- Closes the left side of a drone's ball-shaped camera housing. The right half carries the motor and the camera; this one carries only itself.
- Datum: the ball's centre; x toward the scene, y left, z up. The halves meet at y = 0.
- The right half has an outer radius of 29 mm and a 1.5 mm wall.
- Two 2 x 6 mm thread-forming screws join them: one from the right at x = -7.5, z = 20, one from the left at x = -7.5, z = -20. The right one's head seats 2 mm from the joint.
- A round front bezel, 30.4 mm across, sits on a 45° cone cut in both halves; the cone is 31 mm across at the ball's surface.
- A microSD card, 11 x 0.8 mm, comes out through the top at x = -13.7, centred on the joint. A fingernail must reach it from behind.
- The electronics inside give off up to 2.5 W.
- Outdoors, in sun. 20,000 a year.

With no load to carry, this half should be light and keep its colour in the sun: ASA, moulded, 1.5 mm thick to match its neighbour.

A lip on the joint reaches 1.2 mm into the right half with 0.12 mm of play. It centres the two, so any step at the joint stays within about that much. It is interrupted at the bezel and at the card.

The lower screw's head sinks into a 4 mm well that ends 2 mm from the joint, which leaves 4 mm of thread for the other half. At the top a boss with a 1.6 mm pilot, 6 mm deep, takes the screw from the right. Solid beyond the pilot, this boss would be 4.7 mm thick where it meets the 1.5 mm wall, and would leave a sink mark on the outside. So it is cored from the outside, as the lower one is: by a well that ends 9 mm from the joint, 2.6 mm wide there and drafted by half a degree. That leaves 1 mm of wall round the well and 3 mm between it and the pilot. It shows as a second, smaller hole in the ball's left side.

For the heat there are five slots below and six behind, 1.3 and 1.5 mm wide: air enters at the bottom, and they face away from the view. They run across the mould's draw and need two slides. The card's slot and the fingernail notch are each cut half in this part, so they form at its edge.

The model, in build123d:

```python
"""Left ball half."""

import math
from build123d import *

DRAFT = 1
LEAD_IN = 0.4
SMALL_PILOT, SMALL_CLEAR = 1.6, 2.2  # for 2 mm screws
BALL_R = 29
BALL_WALL = 1.5
BALL_FLAT = 23.8
PITCH_RANGE = (-30, 90)
PITCH_LUG = (13.5, 14.8, 1.8)
LUG_SWEEP = 20
PITCH_MOTOR = (23, 12)
GIMBAL_PCD = 14
MOUNT_T = 1.5  # under the gimbal motors' screws
CUP_R = 0.5  # at the floor of the right half's cup; it clears the pitch motor's bell
HUB_FLOOR = -27.5
BALL_SCREW = (-7.5, 20)  # one from the right above, one from the left below
BALL_SEAT = 2  # under their heads
BALL_CORE = (2.6, 9)  # the well behind a screw's pilot, against sink marks: its width at the tip, and the tip's distance from the joint
BALL_VENTS = ((-5, 3, 6), (3, 3, 6), (-8, 6.8, 4), (-1, 6.8, 7), (-3, 10.8, 8))  # x, y, length
REAR_VENT_YS, REAR_VENT_Z = (2.8, 6.6, 10.4), (8.6, 11.4)
BEZEL_D = 31
CAMERA_BOARD_X = -13
COLUMN_D = 4.4
WEB_X = -0.7
WEB_T = 1.6
EAR_Y = -10
EAR_Z = 17.8
CARD = (11, 15, 0.8)
CARD_SOCKET = (12, 11.4, 1.4)
CARD_MOUTH = 20.3
CARD_X, NAIL_NOTCH = CAMERA_BOARD_X - CARD_SOCKET[2] / 2, (2.8, 7)  # behind the slot in the ball's top


def lean(height, angle=DRAFT):
    return abs(height) * math.tan(math.radians(angle))


def polar(r, angle):
    return r * math.cos(math.radians(angle)), r * math.sin(math.radians(angle))


def both_sides(*points):
    return [(x, side * y) for x, y in points for side in (1, -1)]


def four_corners(*points):
    return [(end * x, y) for x, y in both_sides(*points) for end in (1, -1)]


def post(at, root, tip, d, angle=DRAFT / 2, plane=Plane.XY):
    """A boss or a core pin along z, d across at its tip."""
    foot, high = Plane((*at, root), z_dir=(0, 0, 1 if tip > root else -1)), abs(tip - root)
    return plane * (Solid.make_cone(d / 2 + lean(high, angle), d / 2, high, foot) if angle else Solid.make_cylinder(d / 2, high, foot))


def drafted(sketch, root, tip, angle=DRAFT, plane=Plane.XY):
    """A sketch that lies at the height root, drawn to the height tip; it narrows on the way."""
    way = (0, 0, 1 if tip > root else -1)
    with BuildPart() as prism:
        extrude(Pos(0, 0, root) * sketch, amount=abs(tip - root), dir=way)
        if angle:
            draft([face for face in prism.faces() if abs(face.normal_at().Z) < 0.5], Plane((0, 0, root), z_dir=way), angle)
    return plane * prism.part


def outline(points, corner=0.0, grow=0.0):
    with BuildSketch() as shape:
        Polygon(*points, align=None)
        if grow:
            offset(amount=grow, kind=Kind.INTERSECTION)
        if corner:
            fillet(shape.vertices(), corner + grow)
    return shape.sketch


def oblong(x0, x1, y0, y1, corner=0.0):
    return outline([(x0, y0), (x1, y0), (x1, y1), (x0, y1)], corner)


def slot(a, b, width):
    with BuildSketch() as shape:
        SlotCenterPoint(((a[0] + b[0]) / 2, (a[1] + b[1]) / 2), b, width)
    return shape.sketch


def sector(inner, outer, start, sweep):
    with BuildSketch() as shape:
        with BuildLine():
            a, b = (CenterArc((0, 0), r, start, sweep) for r in (inner, outer))
            Line(a @ 0, b @ 0)
            Line(a @ 1, b @ 1)
        make_face()
    return shape.sketch


def rib(a, b, root, tip, thick=1.1, plane=Plane.XY):
    """A rib from a to b, so thick at its free edge."""
    a, b = Vector(a), Vector(b)
    across = (b - a).normalized().rotate(Axis.Z, 90) * (thick / 2 + lean(tip - root, DRAFT / 2))
    return drafted(outline([a - across, b - across, b + across, a + across]), root, tip, DRAFT / 2, plane)


def turned(points, plane=Plane.XY):
    """A body of revolution from (radius, height over the plane) points."""
    with BuildPart() as body:
        with BuildSketch(Plane.XZ):
            Polygon(*points, align=None)
        revolve(axis=Axis.Z)
    return plane * body.part


def lead_in(d, face, way, plane=Plane.XY):
    """The chamfer at the mouth of a bore about the plane's axis; way points out of the bore."""
    deep = face - way * (LEAD_IN + 0.3)
    return turned([(0, face + way * 0.3), (d / 2 + LEAD_IN + 0.3, face + way * 0.3), (d / 2 - 0.3, deep), (0, deep)], plane)


def mirrored(shapes, plane=Plane.XZ):
    return [*shapes, *(shape.mirror(plane) for shape in shapes)]


def motor_screws():
    return four_corners(polar(GIMBAL_PCD / 2, 45))


RIGHT = Plane.XZ


def bezel_cone():
    """The conical seat of the bezel."""
    r = BEZEL_D / 2
    x = math.sqrt(BALL_R**2 - r * r)
    return turned([(0, x - 4), (r - 4, x - 4), (r + 5, x + 5), (0, x + 5)], Plane.YZ)


def dome(r, side, past=0.0):
    """Half a ball on the left (1) or the right (-1); it may reach past the parting."""
    with BuildPart() as half:
        with BuildSketch():
            with BuildLine():
                arc = CenterArc((0, 0), r, -side * math.degrees(math.asin(past / r)), side * (90 + math.degrees(math.asin(past / r))))
                Polyline(arc @ 1, (0, -side * past), arc @ 0)
            make_face()
        revolve(axis=Axis.Y)
    return Rot(0, 75, 0) * half.part


def ball_vents(side):
    """The slots below, and those behind."""
    below = [drafted(slot((x - length / 2 + 0.6, side * y), (x + length / 2 - 0.6, side * y), 1.3), -BALL_R - 1, -BALL_R + 4.8, DRAFT / 2) for x, y, length in BALL_VENTS]
    behind = [drafted(slot(*((side * y, way * z) for z in REAR_VENT_Z), 1.5), -BALL_R - 1, -BALL_R + 7.5, DRAFT / 2, Plane.YZ) for y in REAR_VENT_YS for way in (1, -1)]
    return below, behind


def card_slot():
    """The card's way through the ball's top, and a notch for a fingernail behind it."""
    (wide, _, thick), (long, across), top = CARD, NAIL_NOTCH, BALL_R + 1
    front, rear = CARD_X + thick / 2 + 0.3, CARD_X - thick / 2 - 0.3
    slots = (oblong(rear, front, CARD_MOUTH, top), wide / 2 + 0.5), (oblong(rear - long, rear + 0.5, CARD_MOUTH - 2, top), across / 2)
    return mirrored([drafted(shape, 0, half, DRAFT, RIGHT) for shape, half in slots])


def ball_room(side):
    """The inside of the left (1) or right (-1) half, round its bosses."""
    inner = BALL_R - BALL_WALL
    floor, seat, ears = -HUB_FLOOR - PITCH_MOTOR[1], WEB_T / 2 - EAR_Y, both_sides((WEB_X, EAR_Z))
    with BuildPart() as room:
        add(dome(inner, side, 0.5))
        if side < 0:
            add(turned([(0, floor - MOUNT_T), (PITCH_MOTOR[0] / 2 + 2.1, floor - MOUNT_T), (PITCH_MOTOR[0] / 2 + 2.3, BALL_FLAT - BALL_WALL), (BALL_R, BALL_FLAT - BALL_WALL), (BALL_R, BALL_R), (0, BALL_R)], RIGHT), mode=Mode.SUBTRACT)
            fillet(room.edges().group_by(Axis.Y)[0], BALL_WALL / 2)
            add([post(at, BALL_R, seat, COLUMN_D, plane=RIGHT) for at in ears] + [rib((x, z), (BALL_R, z), BALL_R, seat + 1, 1, RIGHT) for x, z in ears], mode=Mode.SUBTRACT)
            add([post(at, seat - 1, seat + 6, SMALL_PILOT, plane=RIGHT) for at in ears])
        head, point = (BALL_SCREW[0], -side * BALL_SCREW[1]), (BALL_SCREW[0], side * BALL_SCREW[1])
        add([post(at, -side * BALL_R, side, d, plane=RIGHT) for at, d in ((head, 6.8), (point, 4.4))], mode=Mode.SUBTRACT)
        add([post(at, side * 2, -side * deep, d, plane=RIGHT) for at, d, deep in ((head, SMALL_CLEAR, BALL_SEAT), (point, SMALL_PILOT, 6))])
    return room.part


def ball_outside(side):
    floor = -HUB_FLOOR - PITCH_MOTOR[1]
    with BuildPart() as cup:
        add(post((0, 0), BALL_R, floor, PITCH_MOTOR[0] + 1.2, plane=RIGHT))
        fillet(cup.edges().sort_by(Axis.Y)[-1], CUP_R)
    with BuildPart() as body:
        add(dome(BALL_R, side))
        add([bezel_cone(), post((BALL_SCREW[0], -side * BALL_SCREW[1]), -side * BALL_R, -side * BALL_SEAT, 4, plane=RIGHT)], mode=Mode.SUBTRACT)
        add(post((BALL_SCREW[0], side * BALL_SCREW[1]), -side * BALL_R, -side * BALL_CORE[1], BALL_CORE[0], plane=RIGHT), mode=Mode.SUBTRACT)
        if side < 0:
            add([post((0, 0), BALL_R + 1, BALL_FLAT, 40, plane=RIGHT), cup.part, post((0, 0), BALL_R, floor - 3, 6, plane=RIGHT)], mode=Mode.SUBTRACT)
            add([lead_in(PITCH_MOTOR[0] + 1.3, BALL_FLAT, 1, RIGHT)] + [post(at, BALL_R, floor - 3, SMALL_CLEAR, plane=RIGHT) for at in motor_screws()], mode=Mode.SUBTRACT)
            add(drafted(sector(*PITCH_LUG[:2], (sum(PITCH_RANGE) - LUG_SWEEP) / 2, LUG_SWEEP), BALL_FLAT - 0.5, BALL_FLAT + PITCH_LUG[2], DRAFT, RIGHT))
    return body.part


def ball_lip():
    """It stands on the left half and centres the right one; it stops short of the bezel and of the card."""
    inner = BALL_R - BALL_WALL
    with BuildPart() as lip:
        add(turned([(inner - 1.1, 1.2), (inner - 0.15, 1.2), (inner - 0.12, 0), (inner + 0.5, 0), (inner - 0.7, -8.5), (inner - 1.25, -8.5)], RIGHT))
        add([drafted(outline([(0, 0), *gap]), -10, 2, -DRAFT, RIGHT) for gap in (((40, -34), (40, 34)), (polar(40, 114), polar(40, 135)))], mode=Mode.SUBTRACT)
    return lip.part


side = 1

with BuildPart() as half:
    add(ball_outside(side))
    add(ball_room(side), mode=Mode.SUBTRACT)
    if side > 0:
        add(ball_lip())
    for openings in (*ball_vents(side), card_slot()):
        add(openings, mode=Mode.SUBTRACT)

result = half.part
```
